One shaft carries everything that turns in a servo motor with a brake, 20,000 a year. Positions run rearward from the mounting face. A clamp grips a plain 12 h6 end from -24 to -3.2, short of the front bracket's fixed face at -2.5. Then follow a 15 mm lip seal (-2 to 5), a 15 mm bearing (6.5 to 17.5) held both ways, a rotor core with end rings bored 16 (24.5 to 96.5), a 12 mm bearing (102 to 110), the brake's fixed magnet and armature, bored 12.4 (115 to 144), which the shaft must clear, a brake hub bored 10 (144.7 to 151.7) with a 3 mm key, a 10 mm lip seal (153.5 to 158.5) and an encoder hub bored 8 (163 to 173), which slides for setting and is held by an M3 set screw at 167. The clamp end bears 245 N across at -12, 74 N along and 3.82 N m, at up to 4,500 rpm and 125 °C.

Bending is greatest under the front bearing: 245 × 24 = 5,880 N mm on a 15 mm section gives 18 MPa. C45 carries that easily, and its seal land can be induction-hardened against the lip.

The shaft is turned between centres and its seats are ground, so all run true to one axis. A 19 mm collar separates front bearing and rotor. From it the diameters only fall, to 15 and 12 forward and to 16, 12, 10 and 8 rearward, so each piece slides over the smaller seats to its own.

The rotor seat is 16.045 mm for a shrink fit. Circlip grooves hold the front bearing and the brake hub. A 0.7 mm fillet eases the step behind the clamp end, and a cone leads the seal's lip up to its land.

A keyway 1.8 mm deep drives the brake hub. A flat 0.5 mm deep on the 8 mm end takes the encoder hub's screw, so that a burr cannot jam the hub.

The part in build123d (millimetres):

```python
"""Shaft."""

from build123d import *

STATOR_AT = 27
REAR_AT = 94
LEAD_IN = 0.5  # chamfer at both ends of the shaft
PILOT_H = 2.5
FRONT_BEARING, FRONT_BEARING_AT = (15, 35, 11), 6.5
SEAL = (15, 26, 7)
BORE_CLIP_AT = FRONT_BEARING_AT + FRONT_BEARING[2]
CLIP_PLAY = 0.1  # in each groove
STACK = REAR_AT - STATOR_AT
CORE_BORE = 16
CORE_LENGTH = 66
CORE_AT = STATOR_AT + (STACK - CORE_LENGTH) / 2
BALANCE_T = 3
BALANCE_AT = (CORE_AT - BALANCE_T, CORE_AT + CORE_LENGTH)
REAR_BEARING = (12, 28, 8)
REAR_BEARING_AT = 102
CUP_AT = 117
CUP_LENGTH = 23
BRAKE_GAP = 0.2
ARMATURE_T = 3.8
POLE_AT = CUP_AT + CUP_LENGTH
ARMATURE_AT = POLE_AT + BRAKE_GAP
FRICTION_AT = ARMATURE_AT + ARMATURE_T
HUB_AT = FRICTION_AT + 0.7
HUB_LENGTH = 7
HUB_BORE = 10
KEY_W = 3
KEY_LENGTH = 6
KEY_DEPTH = 1.8
KEY_AT = HUB_AT + HUB_LENGTH / 2
DISC_HUB_AT = 163
SET_SCREW_AT = 167
DISC_HUB_FREE = 0.5  # from the shaft's shoulder to the encoder hub, so that the hub can slide for setting
DISC_AT = 172
SHAFT_D, SHAFT_OUT, SHAFT_ROOT_R = 11.995, 24, 0.7  # 12 h6
COLLAR_D, BRAKE_NECK_D, ENCODER_END_D, FLAT_DEPTH, FLAT_LENGTH = 19, 11.5, 8, 0.5, 5
FRONT_CLIP_D, HUB_CLIP_D, SHAFT_CLIP_T = 14.3, 9.6, 1  # DIN 471
CENTRE_D, CENTRE_DEPTH = 3, 2.6
UPRIGHT = (Align.CENTER, Align.CENTER, Align.MIN)


def top_face(y, z):
    """A plane that faces up, y over the shaft's axis, with its x along that axis."""
    return Plane((0, y, z), x_dir=(0, 0, 1), z_dir=(0, 1, 0))


def outline(points, plane=Plane.XY):
    """A closed outline through (x, y), or (x, y, corner radius)."""
    area = sum(a[0] * b[1] - a[1] * b[0] for a, b in zip(points, points[1:] + points[:1]))
    with BuildSketch(plane) as sketch:
        Polygon(*[p[:2] for p in (points if area > 0 else points[::-1])], align=None)
        for x, y, radius in (p for p in points if len(p) > 2):
            fillet(sketch.vertices().sort_by_distance((x, y, 0))[0], radius)
    return sketch.sketch


def half_section(points):
    """An outline through (radius, z), to be revolved."""
    return outline(points, Plane.XZ)


SEAL_LAND_R = SEAL[0] / 2 - 0.015
FRONT_SEAT_R = FRONT_BEARING[0] / 2 + 0.003  # k5
CORE_SEAT_R = (CORE_BORE + 0.045) / 2
REAR_SEAT_R = REAR_BEARING[0] / 2 + 0.003  # k5
HUB_SEAT_R = HUB_BORE / 2 - 0.01
END_SEAT_R = ENCODER_END_D / 2 - 0.01
CORE_SEAT_END = BALANCE_AT[1] + BALANCE_T
REAR_SEAT_END = REAR_BEARING_AT + REAR_BEARING[2] + 0.5
END_SEAT_AT = DISC_HUB_AT - DISC_HUB_FREE
SHAFT_GROOVES = [(FRONT_CLIP_D, FRONT_BEARING_AT - SHAFT_CLIP_T - CLIP_PLAY), (HUB_CLIP_D, HUB_AT + HUB_LENGTH)]
SHAFT_FRONT = [(SHAFT_D / 2 - LEAD_IN, -SHAFT_OUT), (SHAFT_D / 2, LEAD_IN - SHAFT_OUT), (SHAFT_D / 2, -PILOT_H), (SEAL_LAND_R - 0.7, -PILOT_H), (SEAL_LAND_R, 1.6 - PILOT_H), (SEAL_LAND_R, FRONT_BEARING_AT - 0.5),
               (FRONT_SEAT_R, FRONT_BEARING_AT - 0.5), (FRONT_SEAT_R, BORE_CLIP_AT), (COLLAR_D / 2, BORE_CLIP_AT)]
SHAFT_REAR = [(COLLAR_D / 2, BALANCE_AT[0]), (CORE_SEAT_R, BALANCE_AT[0]), (CORE_SEAT_R, CORE_SEAT_END), (CORE_SEAT_R - 0.3, CORE_SEAT_END + 1), (CORE_SEAT_R - 0.3, REAR_BEARING_AT),
              (REAR_SEAT_R, REAR_BEARING_AT), (REAR_SEAT_R, REAR_SEAT_END), (BRAKE_NECK_D / 2, REAR_SEAT_END + 1), (BRAKE_NECK_D / 2, HUB_AT), (HUB_SEAT_R, HUB_AT),
              (HUB_SEAT_R, END_SEAT_AT - 1), (HUB_SEAT_R - 0.4, END_SEAT_AT), (END_SEAT_R, END_SEAT_AT), (END_SEAT_R, DISC_AT - LEAD_IN), (END_SEAT_R - LEAD_IN, DISC_AT)]

centres = [(CENTRE_D / 2, DISC_AT), (0, DISC_AT - CENTRE_DEPTH), (0, CENTRE_DEPTH - SHAFT_OUT), (CENTRE_D / 2, -SHAFT_OUT)]
with BuildPart() as shaft:
    revolve(half_section(SHAFT_FRONT + SHAFT_REAR + centres), Axis.Z)
    fillet([e for e in shaft.edges().filter_by_position(Axis.Z, -PILOT_H, -PILOT_H).filter_by(GeomType.CIRCLE) if e.radius < SHAFT_D / 2 + 0.1], SHAFT_ROOT_R)
    for d, z in SHAFT_GROOVES:
        end = z + SHAFT_CLIP_T + CLIP_PLAY
        revolve(half_section([(d / 2, z), (COLLAR_D, z), (COLLAR_D, end), (d / 2, end)]), Axis.Z, mode=Mode.SUBTRACT)
    with BuildSketch(top_face(HUB_BORE / 2 - KEY_DEPTH, KEY_AT)):
        SlotOverall(KEY_LENGTH, KEY_W)
    extrude(amount=KEY_W, mode=Mode.SUBTRACT)
    with Locations(top_face(ENCODER_END_D / 2 - FLAT_DEPTH, SET_SCREW_AT)):
        Box(FLAT_LENGTH, ENCODER_END_D, 1, align=UPRIGHT, mode=Mode.SUBTRACT)

result = shaft.part
```
